- Joins a 6 mm fibre cable to the neck of a plastic cassette, so that no cable load reaches the glass.
- Datum: the neck's end face on the cable axis; y toward the cable.
- Cassette seats, open from above and then closed: hexagonal cradle 11.31 across flats, y −13.8 to −12.2; thrust wall, front face y −10, slot 8.2; step facing the cable at y −2.55, slot 8.2; round seat 11.0, y −2 to 0.
- Cable: jacket bore 4.4; aramid yarn; 2.6 loose tube with twelve fibres, which leave in 0.9 tubes and must be fixed here with resin.
- A crimp ring, bore 6.54 before crimping and 17 long, grips yarn and jacket from y 9. Heat-shrink covers the exit.
- Loads: 100 N pull or push; 30 N sideways at y 17.5; twist.
- −20 to +70 °C; 40,000 a year.

Pull, push and twist each get their own face on one turned piece of 6061-T6. The head is 11.112 hexagon bar left as drawn: it sits in the cradle against twist and bears on the thrust wall at y = −10. The waist is 8, to pass the slots. The 10.8 journal fills the round seat, and its shoulder meets the step after 0.25 mm of end play.

Behind a 9 mm collar comes a 6 mm spigot, 9 long and knurled to grip the yarn. A 4.4 tail runs on inside the jacket, so the ring squeezes the jacket against metal and not against the fibres. The 3 mm bore passes the loose tube.

A 4.8 × 12 cup, open at the head's front, takes the twelve 0.9 tubes, stacked four by three, and the resin. Its floor is a drill point.

Under 30 N sideways, the spigot's root sees 30 × 8.5 / 19.9 = 13 MPa, far below yield.

CAD program (FreeCAD, mm):

```python
"""Anchor. Hexagon head, waist, journal, collar, a knurled spigot for the yarn, and a tail that runs on inside the jacket."""

from math import cos, radians, sin, tan
import FreeCAD as App
import Part
from FreeCAD import Vector

CABLE_D = 6
COLLAR_L = 9
RING_L = 17
HEAD_AF = 11.112
HEAD_L = 4
HEAD_Y = -10
WAIST_D, JOURNAL_D, JOURNAL_L, COLLAR_D, SPIGOT_L, EASE = 8, 10.8, 2.3, 9, 9, 0.3
JACKET_BORE = 4.4
ANCHOR_BORE = 3
CUP_D = 4.8
CUP_L = 12
ANCHOR_FRONT, ANCHOR_END = HEAD_Y - HEAD_L, COLLAR_L + RING_L + 1


def slope(angle):
    return tan(radians(angle))


def turned(profile):
    """A profile of (radius, y) revolved about y."""
    points = [Vector(r, y, 0) for r, y in profile]
    face = Part.Face(Part.makePolygon(points + points[:1]))
    return face.revolve(Vector(0, 0, 0), Vector(0, 1, 0), 360)


waist, journal, collar, spigot, tail, bore, cup = (d / 2 for d in (WAIST_D, JOURNAL_D, COLLAR_D, CABLE_D, JACKET_BORE, ANCHOR_BORE, CUP_D))
step, floor = COLLAR_L + SPIGOT_L, ANCHOR_FRONT + CUP_L

corner = HEAD_AF / 2 / cos(radians(30))
hexagon = [Vector(corner * cos(radians(a)), HEAD_Y, corner * sin(radians(a))) for a in range(30, 390, 60)]
anchor = Part.Face(Part.makePolygon(hexagon + hexagon[:1])).extrude(Vector(0, -HEAD_L, 0))
anchor = anchor.fuse(
    turned([(0, HEAD_Y), (waist, HEAD_Y), (waist, -JOURNAL_L), (journal, -JOURNAL_L), (journal, 0), (collar, 0), (collar, COLLAR_L - EASE), (collar - EASE, COLLAR_L),
            (spigot, COLLAR_L), (spigot, step - EASE), (spigot - EASE, step), (tail, step), (tail, ANCHOR_END - EASE), (tail - EASE, ANCHOR_END), (0, ANCHOR_END)])
)
# cup for the potting, and passage for the cable's loose tube
anchor = anchor.cut(
    turned([(0, ANCHOR_FRONT), (cup + EASE, ANCHOR_FRONT), (cup, ANCHOR_FRONT + EASE), (cup, floor), (bore, floor + (cup - bore) * slope(31)),
            (bore, ANCHOR_END - EASE / 2), (bore + EASE / 2, ANCHOR_END), (0, ANCHOR_END)])
)

result = anchor
Part.show(result)
```
